- Turns the push and pull of a servo's rod into rotation of a drone's aileron or tail surface. One horn must suit both.
- Datum: front edge of the surface's flat 0.5 mm ASA skin, with the skin's outer face as zero height.
- Hinge axis: about 5 mm ahead of that edge and 10 to 13 mm behind the face, inside the surface.
- Rod eye: an M2 screw through a ball link that lies on one side of the horn, with the ball's centre 3.75 mm from the middle of the horn's thickness. Its axis should be 2 mm aft of the edge and 17 mm out from the face, for a lever of 28 to 30 mm.
- Load: up to 50 N along the rod, both ways.
- Travel: up to 25° each way.
- No screws through the skin, which has only foam behind it.
- 800 a year.

The skin can't take screws, so the horn is bonded on a foot of 24 x 12 mm. The rod's 50 N at 17 mm gives the glue 850 N mm over 1,152 mm³, about 0.7 MPa at the edge of the foot. A shorter foot would raise that with the square of its length. At 25° of travel the rod is no longer parallel to the skin, and the eye stands 10 mm ahead of the foot's middle: 45 N at 17 mm and 21 N at 10 mm make about 980 N mm. With the 21 N spread over the foot's 288 mm², the edge then sees about 0.9 MPa.

The blade is 2.5 mm thick and stands on the foot's centre line. It is about 20 mm long at its root and slopes forward to the eye, so most of the material lies behind the eye, where the rod's moment is carried.

The eye is 6.4 mm across with a 2.2 mm hole for the M2 screw. Beside the hole 10.5 mm² remain, which is 4.8 MPa at 50 N. The ball's offset of 3.75 mm also twists the blade with 188 N mm. Where the blade leaves the hole toward the foot it is 8 mm wide, and 188 / (0.27 x 8 x 2.5²) gives about 14 MPa of shear, half of what PA12 bears.

PA12 is tough enough for knocks in the field. Printing it from powder makes foot and blade in one piece, and 800 small horns a year nest into few builds without a mould.

The part in FreeCAD (millimetres):

```python
"""Control horn. It hangs below the skin: +X is forward, and -Z is out from the skin's face."""

import FreeCAD as App
import Part
from FreeCAD import Vector

M2_CLEAR = 2.2
HORN_BASE = (24, 12, 1.5)
HORN_HOLE = (-2, -17)
HORN_T = 2.5

base = Part.makeBox(*HORN_BASE, Vector(-HORN_BASE[0], -HORN_BASE[1] / 2, -HORN_BASE[2]))
corners = [e for e in base.Edges if e.BoundBox.ZLength > HORN_BASE[2] / 2]
base = base.makeFillet(2, corners)

x, z = HORN_HOLE
y = -HORN_T / 2
profile = Part.makePolygon([
    Vector(2 - HORN_BASE[0], y, -1),
    Vector(x - 2.5, y, z - 1.5),
    Vector(x + 3, y, z),
    Vector(-1, y, -1),
    Vector(2 - HORN_BASE[0], y, -1),
])
arm = Part.Face(profile).extrude(Vector(0, HORN_T, 0))
eye = Part.makeCylinder(3.2, HORN_T, Vector(x, y, z), Vector(0, 1, 0))
hole = Part.makeCylinder(M2_CLEAR / 2, HORN_T + 2, Vector(x, y - 1, z), Vector(0, 1, 0))
arm = arm.fuse(eye).removeSplitter().cut(hole)

result = base.fuse(arm).removeSplitter()
Part.show(result)
```
